Springs press a wheel drive down, and each spring stands round a steel post 10 mm in diameter with an M5 thread in its top. We need the piece that closes the top of the spring and also stops the drive's upward travel.

Take the post's top as zero. The spring is 20 mm outside, of 1.6 mm wire, and pushes up with 44 N when it is squeezed between zero and a steel tab at −44 mm. The tab must stop exactly there. It has a slot of 13 × 11.5 mm round the post, and sinks from there by up to 8 mm while tilting 3°. If one tyre takes all the load, about 160 N comes up at each post. The motor's side is 17 mm from the post's axis. There are four posts per robot, so 160 pieces a year.

One turned piece can do both jobs: a flange for the spring and a sleeve for the stop. The flange is 23 mm across and 4 mm thick, so it covers the 20 mm spring and stays clear of the motor. An M5 screw through its 5.5 mm hole clamps it on the post.

The sleeve reaches down exactly 44 mm and meets the tab there. Its length alone sets the stop, with nothing to adjust. Inside it is 10.2 mm, which slides over the post. Outside it is 16 mm, 0.4 mm a side less than the spring's inside, so it also keeps the spring from buckling.

The sleeve's end covers about 60 mm² of tab around the slot. Even the full 160 N gives under 3 MPa, so aluminium is enough. Small chamfers at the end let the spring slip on.

The part in CadQuery (millimetres):

```python
"""Spring cap."""

import cadquery as cq

CLEAR = {2.5: 2.9, 3: 3.4, 4: 4.5, 5: 5.5, 6: 6.6, 8: 9, 10: 11}
SPRING = dict(wire=1.6, outer=20, active_coils=8, free_length=78, fitted_length=44)

CAP_END = -SPRING["fitted_length"]  # the cap's sleeve guides the spring, and is the wheel drive's upper stop
SPRING_CAP = [(CLEAR[5] / 2, 4), (11, 4), (11.5, 3.5), (11.5, 0), (8, 0), (8, CAP_END + 0.4), (7.6, CAP_END), (5.1, CAP_END), (5.1, 0), (CLEAR[5] / 2, 0)]

result = cq.Workplane("XZ").polyline(SPRING_CAP).close().revolve(360, (0, 0), (0, 1))
```
